At the tip of a piezo bender, a tenon plugs into a film hinge and drives a camera linkage sideways. This part is the hinge's rear facing, which receives the tenon.

From the hinge's pivot line, at mid-height, going inward:
- the film, 0.023 mm thick and 1.6 mm high, must stay free for the first 0.2 mm and ends at 1.0 mm;
- the bender's centre is at 0.527 mm. Its tenon is 0.3 mm thick and 0.9 mm high, behind shoulders 1.6 mm high that stop on your part;
- the frame's wall is at 1.48 mm, and the tip travels up to 0.15 mm each way.

The tenon also passes through the film, and a closed facing lies beyond it. Force is up to 0.067 N either way. The joint is glued only once everything is lined up, so the tenon needs about 0.05 mm of freedom on each side. Ten units a year.

The socket covers the film from 0.2 to 1.0 mm inward of the pivot, over its full 1.6 mm of height. It ends 0.48 mm from the frame's wall, well clear of the tip's travel.

The slot is centred on the bender and measures 0.4 x 1.1 mm. This gives the tenon 0.05 mm on each side and 0.1 mm above and below, so the tip can settle without strain before epoxy fills the gap. Rims of 0.25 mm remain above and below the slot, and the bender's shoulders seat on them. These rims set how deep the tip goes.

The narrowest wall, toward the pivot, is 0.127 mm. Titanium foil of 0.05 mm carries 0.067 N there easily and keeps the film flat. The part is laser-cut as an area of a larger sheet and separated after bonding.

The part in CadQuery (millimetres):

```python
"""Tip socket. The rear skin, which takes the bender's tenon.

The hinge's pivot line is at x = 1.8, and inward is -x. y = 0 is mid-height. The bender's shoulders stop on the face at z = 0; the film is on the other.
"""

import cadquery as cq

skin = 0.05
film = 0.023
bond = 0.0125  # the adhesive between two layers of a laminate
laminate = 2 * (skin + bond) + film
play = 0.1
corner_room = 0.2  # a mortise is this much longer than its tenon
pan_x = 2.5
tip_flexure = 0.4
link_l, link_h, crank_offset = 1.0, 1.6, 0.3  # link_l: pivot to pivot; crank_offset: of the crank's pivot, outward from the pan axis
crank_pivot_x = pan_x + crank_offset
tip_pivot_x = crank_pivot_x - link_l
tip_skin_x = 0.8
web_x = 0.175
tip_tenon_h = 0.9
core_t, ceramic_t = 0.025, 0.125
bender_t = core_t + 2 * (bond + ceramic_t)
root_block_t = 0.8
bender_x = web_x + laminate + root_block_t + bender_t / 2


def span(x0, x1, y0, y1):
    """The corners of a rectangle, by its edges."""
    return [(x0, y0), (x1, y0), (x1, y1), (x0, y1)]


def mortise(x, thickness, height):
    """The slot for an upright tenon whose middle is at x."""
    half_w, half_h = (thickness + play) / 2, (height + corner_room) / 2
    return span(x - half_w, x + half_w, -half_h, half_h)


tip_mortise = mortise(bender_x, bender_t, tip_tenon_h)
tip_outline = span(tip_skin_x, tip_pivot_x - tip_flexure / 2, -link_h / 2, link_h / 2)

result = (
    cq.Workplane("XY")
    .polyline(tip_outline).close()
    .polyline(tip_mortise).close()
    .extrude(skin)
)
```
